An aluminium beam, 176 mm wide, slides along the side of a massage table and carries a robot arm. Below it we need a part that covers its underside and holds a safety edge, because the beam approaches a fixed bracket on the cabinet.

Zero is the beam's underside, 408 mm from the table's centre line; "in" means toward the table. The cabinet's wall is 98 mm in. A keel, 80 mm wide and 30 deep, runs under the beam's middle, from 90 mm in to well past zero on the outer side. Two M4 threads in the beam lie 14 mm out, 66 mm to either side of the middle.

The safety edge is 85 mm long, 12 high and 10 thick, and is stuck on. It must face sideways along the travel, with its middle 40 mm below the beam and 49 mm in. It trips at 20 N. Hands and oil reach this place. 100 a year.

Everything hangs from two screws on the outer side, so the part is a folded tray: a floor, two side lips and an end wall whose top turns outward as a 22 mm flange under the beam. I take 2 mm DC01, laser cut, folded from the outermost bend inward, then tumbled and painted.

The floor's underside hangs 58 mm below the beam. The lips rise 24 mm, which gives the 12 mm safety edge a flat seat at the right height. They are 87 mm long for its 85. The tray ends 93 mm in, 5 mm short of the cabinet.

The keel passes through a notch in the end wall, 90 mm wide and 32 deep, with 5 mm to spare on each side and 2 below. That leaves an ear on each side, with a screw hole near its middle. The corners between lips and wall are relieved, so the bends do not tear. Two 4 mm holes pierce the wall near the floor.

The part in CadQuery (millimetres):

```python
"""Outrigger tray. z = 0 is the floor's underside, so the beam's underside lies at z = 58; y = 0 is the brief's zero, and y points in."""

import cadquery as cq

BOTH = (-1, 1)
CLEARANCE = {2: 2.4, 3: 3.4, 4: 4.5, 5: 5.5, 6: 6.6, 8: 9}
CAB_Y = 310
SEAM_GAP = 2
BEAM_TOP = 470
PLATE = 10
DECK_T = 12
BLOCK_H = 30
RAIL_Z = BEAM_TOP + PLATE
CARRIAGE_Z = RAIL_Z + BLOCK_H
ARM_Y = 618
OUTRIGGER_W = 176
OUTRIGGER_Z = CARRIAGE_Z + DECK_T
KEEL_W = 80
KEEL_H = 30
KEEL_T = 5
BRACKET_LOW, BRACKET_LIP, BRACKET_T, BRACKET_Y = 472, 24, 2, 408


def tray_screws():
    return [(s * 66, ARM_Y - BRACKET_Y - 14) for s in BOTH]


def bracket_tray(top, flange):
    """Floor with two lips and an end wall, whose outer face lies on y = 0."""
    t, half, depth = BRACKET_T, OUTRIGGER_W / 2, BRACKET_Y - CAB_Y - 5
    r = 2 * t  # outside radius of the bends
    floor = (
        cq.Workplane("XZ", origin=(0, 3 * t, 0))
        .moveTo(-half, BRACKET_LIP)
        .lineTo(-half, r)
        .tangentArcPoint((-half + r, 0), relative=False)
        .lineTo(half - r, 0)
        .tangentArcPoint((half, r), relative=False)
        .lineTo(half, BRACKET_LIP)
        .lineTo(half - t, BRACKET_LIP)
        .lineTo(half - t, r)
        .tangentArcPoint((half - r, t), relative=False)
        .lineTo(-half + r, t)
        .tangentArcPoint((-half + t, r), relative=False)
        .lineTo(-half + t, BRACKET_LIP)
        .close()
        .extrude(-(depth - 3 * t))
    )
    wall = (
        cq.Workplane("YZ")
        .moveTo(4 * t, 0)
        .lineTo(r, 0)
        .tangentArcPoint((0, r), relative=False)
        .lineTo(0, top - r)
        .tangentArcPoint((-t, top - t), relative=False)
        .lineTo(-flange, top - t)
        .lineTo(-flange, top)
        .lineTo(-t, top)
        .tangentArcPoint((t, top - r), relative=False)
        .lineTo(t, r)
        .tangentArcPoint((r, t), relative=False)
        .lineTo(4 * t, t)
        .close()
        .extrude(half, both=True)
    )
    # corner reliefs
    reliefs = cq.Workplane("XY").pushPoints([(s * half, 0) for s in BOTH]).box(6 * t, 10 * t, 6 * t)
    holes = cq.Workplane("XZ").pushPoints([(s * (half - 14), 14) for s in BOTH]).circle(4 / 2).extrude(-t)
    return floor.union(wall.cut(reliefs)).cut(holes)


top = OUTRIGGER_Z - BRACKET_LOW + 8
# the keel passes here
keel_gap = cq.Workplane("XY", origin=(0, 0, top)).box(
    KEEL_W + 2 * KEEL_T, KEEL_W, KEEL_H + SEAM_GAP, centered=(True, True, False)
).translate((0, 0, -(KEEL_H + SEAM_GAP)))
screw_holes = (
    cq.Workplane("XY", origin=(0, 0, top))
    .pushPoints([(x, y - (ARM_Y - BRACKET_Y)) for x, y in tray_screws()])
    .circle(CLEARANCE[4] / 2)
    .extrude(-BRACKET_T)
)
tray = bracket_tray(top, 22).cut(keel_gap).cut(screw_holes)

result = tray
```
